The open end of a hoist's steel handle tube has to be closed and made kind to the palm. The tube is 25.4 mm in outside diameter and stands 21 mm out of a 30 mm steel collar fixed round it; a hand pushing sideways with up to 740 N may lie partly on the cap, which also takes the knocks when the handle is dropped. It lives outdoors, must stay on when the handle is pulled out to length, and goes on at the bench without glue, 3,000 times a year.

A soft cup that grips the tube by its own stretch needs no glue or fastener. It is injection moulded in black TPE, which also softens the edge for the hand.

The bore is 24.2 mm at the rim and narrows slightly inward, so it stretches by at least 1.2 mm over the tube. A small inner bead near the closed end adds grip. The cup is 21 mm deep and covers all of the free tube, with its rim against the collar.

The outside is 31.5 mm, a little over the collar, so the palm meets rubber before steel. That leaves a wall of about 3.6 mm. The lid is 3 mm thick, and its outer edge is rounded to 3.5 mm.

The mould's gate is on the rim, where the collar hides the mark.

CAD program (CadQuery, mm):

```python
"""End cap."""

import cadquery as cq

INNER_D = 25.4
CAP_LID = 3
CAP_D = 31.5
CAP_LENGTH = 24


def turned(profile):
    """A round piece from its (radius, z) profile."""
    return cq.Workplane("XZ").polyline(profile).close().revolve(360, (0, 0, 0), (0, 1, 0))


bore, depth = INNER_D / 2 - 0.6, CAP_LENGTH - CAP_LID
bead = [(bore - 0.2, 17), (bore - 0.4, 16), (bore - 0.18, 15)]
result = (
    turned([(bore, 0), (CAP_D / 2, 0), (CAP_D / 2 - 0.4, CAP_LENGTH), (0, CAP_LENGTH), (0, depth), (bore - 0.25, depth), *bead])
    .edges(">Z")
    .fillet(3.5)
)
```
